Between an auger's gear case and its oil motor stands a housing that carries the pinion's spindle. Heights are from the auger's axis, along the spindle.

- Gear case: top face at 70 mm, bore 72 mm, M8 threads at (±50, ±20).
- Motor seat: a 10 mm plate with its underside at 190 mm and an 82.55 mm hole, which the motor's pilot fills from above down to 193.65 mm. Four M10 motor screws come through it at (±37.6, ±37.6) and reach 11 mm beyond.
- Bearings: a 6305 from 70 to 87 mm, which locates the spindle, and a 6008 from 169 to 184 mm, which must float.
- Room: it enters sideways through a gap 132 mm wide, and passes a slot 86 mm wide at 120 to 125 mm.
- A jammed auger twists the case with 200 N m about the auger's axis, which bends this part.
- Oil inside; sludge outside, 10 m deep. 60 a year.

Both bearings must share one axis, so the housing is turned from S355 with its seats and upper pilot in one chucking. The 6305 is pressed against a shoulder and held by a circlip. The 6008's seat is 68.02 mm, a little over its outer ring, so that ring can slide.

The two flanges are 128 mm across and pass the 132 mm gap. Between them the waist is 78 mm, which leaves 4 mm on each side in the slot. Its wall is 5 mm, and the 200 N m of a jam bends it with only 200,000 / 19,600 = 10 MPa.

A spigot with an O-ring centres it in the gear case, and an O-ring groove in the top face seals against the motor seat. The foot has plain holes for M8. The head is tapped M10, so the motor's own screws hold it.

The model, in CadQuery:

```python
"""Auger neck."""

import math
import cadquery as cq


def sin(a):
    return math.sin(math.radians(a))


def tan(a):
    return math.tan(math.radians(a))


SIDES = (-1, 1)  # the signs of a coordinate
CLEAR = {4: 4.5, 5: 5.5, 6: 6.6, 8: 9, 10: 11, 12: 13.5}
BEARINGS = {6004: (20, 42, 12), 6005: (25, 47, 12), 6008: (40, 68, 15), 6205: (25, 52, 15), 6206: (30, 62, 16), 6305: (25, 62, 17)}  # ISO 15: bore, outside, width
SEAT_FIT = 0.02  # N7: a bearing's seat is this much under its outer ring; G7: this much over a ring that floats
CIRCLIPS = {42: (44.5, 1.75, 1.85), 52: (55, 2, 2.15), 62: (65, 2, 2.15)}  # DIN 472: groove, thickness, groove width
FACE_RING, FACE_GROOVE = (86, 2), (2.7, 1.5)  # O-ring between two flanges: bore, cord; width and depth of its groove
MOTOR_PILOT = 82.55
MOTOR_BOLTS = 106.4
SEAT_W = 190
CASE_TOP = 70
SPIGOT_L = 8
NECK_FLANGE, NECK_D, NECK_WAIST, NECK_FOOT, NECK_HEAD, NECK_PILOT = 128, 72, 78, 16, 12, 3
NECK_SCREWS = [(i * 50, j * 20) for i in SIDES for j in SIDES]
MOTOR_SCREWS = [(i * MOTOR_BOLTS / 2 * sin(45), j * MOTOR_BOLTS / 2 * sin(45)) for i in SIDES for j in SIDES]


def turned(outside, bore):
    """A round piece along z, from (diameter, z) points that rise along its outside and its bore."""
    section = [(d / 2, z) for d, z in [*outside, *reversed(bore)]]
    return cq.Workplane("XZ").polyline(section).close().revolve(360, (0, 0, 0), (0, 1, 0))


def steps(start, *lengths, ends=0.5, slope=45):
    """(diameter, z) points of a stepped outside from (diameter, z where it ends). A negative end chamfer opens a bore."""
    points, z = [], start
    for d, to in lengths:
        points += [(d, z), (d, to)]
        z = to
    first, last, edge = lengths[0][0], lengths[-1][0], round(2 * ends * tan(slope), 2)
    return [(first - edge, start), (first, start + abs(ends)), *points[1:-1], (last, z - abs(ends)), (last - edge, z)]


def face_groove(z):
    """For an O-ring, in a face that looks up."""
    width, depth = FACE_GROOVE
    return (
        cq.Workplane("XY", origin=(0, 0, z))
        .circle(FACE_RING[0] / 2 + width)
        .circle(FACE_RING[0] / 2)
        .extrude(-depth)
    )


def spigot(d, face):
    """Steps of a spigot under a flange's face, with the groove of its O-ring."""
    return (d - 0.05, face - 5.8), (d - 3.9, face - 2.4), (d - 0.05, face)


SEAT_6008, NECK_SHOULDER = BEARINGS[6008][1] + SEAT_FIT, 54


def neck_lines(foot, head, bearing, number, below, above):
    """below: the bore's steps under the locating bearing's seat; above: the bore's diameter over it."""
    _, outside, width = BEARINGS[number]
    groove, _, slot = CIRCLIPS[outside]
    seat, clip = outside - SEAT_FIT, bearing + width
    return (steps(foot - SPIGOT_L, *spigot(NECK_D, foot), (NECK_FLANGE, foot + NECK_FOOT), (NECK_WAIST, head - NECK_HEAD), (NECK_FLANGE, head), (MOTOR_PILOT - 0.05, head + NECK_PILOT)),
            steps(foot - SPIGOT_L, *below, (NECK_SHOULDER, bearing), (seat, clip), (groove, clip + slot), (seat, clip + 7), (above, head + NECK_PILOT), ends=-0.5))


AUGER_NECK = (CASE_TOP, SEAT_W, CASE_TOP, 6305, [], SEAT_6008)


def neck(foot, head, *bore):
    foot_holes = cq.Workplane("XY", origin=(0, 0, foot)).pushPoints(NECK_SCREWS).circle(CLEAR[8] / 2).extrude(NECK_FOOT)
    head_holes = cq.Workplane("XY", origin=(0, 0, head - NECK_HEAD)).pushPoints(MOTOR_SCREWS).circle(10 / 2).extrude(NECK_HEAD)
    return (
        turned(*neck_lines(foot, head, *bore))
        .cut(foot_holes)
        .cut(face_groove(head))
        .cut(head_holes)
    )


result = neck(*AUGER_NECK)
```
